- Covers a groove in the top of an iron post, in which a loose steel stop of 4.4 kg slides. It keeps the stop in and most of the cement dust out.
- The post's top is flat over 57 x 355 mm. The groove in its middle is 26 mm wide and 318 long.
- On one long side the post is cut away from the groove outward, over the middle 240 mm.
- Two tapped M6 holes, 168 mm either side of the middle, on the groove's centreline.
- On the cut-away side a turning lug passes 33 mm from that centreline.
- The stop may kick upward with three times its weight, about 130 N.
- Fitters take it off to clean the groove. 300 a year.

A flat strip is enough, because the two screws lie beyond the groove's ends and nothing has to be sealed tight. At 40 mm wide it rests 7 mm on either side of the groove. Along the cut-away it rests on the outer side only, and still stays 13 mm clear of the lug. The length of 354 mm just uses the flat top and leaves 9 mm beyond each screw's centre.

The kick sets the thickness. With 130 N in the middle of a 336 mm span, a 4 mm strip bends with 130 x 336 / 4 / 107 = 102 MPa. At 2.5 mm it would be 262, more than S235 stands.

It is laser-cut with its two 6.6 mm holes and R8 corners. Two M6 screws free it for cleaning.

CAD program (CadQuery, mm):

```python
"""Stop lid."""

import cadquery as cq


class Thread:
    def __init__(self, pitch, core, clear, head):
        self.pitch, self.core, self.clear, self.head = pitch, core, clear, head


METRIC = {3: Thread(0.5, 2.5, 3.4, 5.5), 4: Thread(0.7, 3.3, 4.5, 7), 5: Thread(0.8, 4.2, 5.5, 8.5), 6: Thread(1, 5, 6.6, 10), 8: Thread(1.25, 6.8, 9, 13),
          10: Thread(1.5, 8.5, 11, 16), 12: Thread(1.75, 10.2, 13.5, 18), 16: Thread(2, 14, 17.5, 24), 20: Thread(2.5, 17.5, 22, 30)}
LID, LID_T, LID_SCREWS = (40, 354), 4, [(0, -168), (0, 168)]

result = (
    cq.Workplane("XY")
    .box(*LID, LID_T, centered=(True, True, False))
    .edges("|Z")
    .fillet(8)
    .faces(">Z")
    .workplane(origin=(0, 0, LID_T))
    .pushPoints(LID_SCREWS)
    .hole(METRIC[6].clear)
)
```
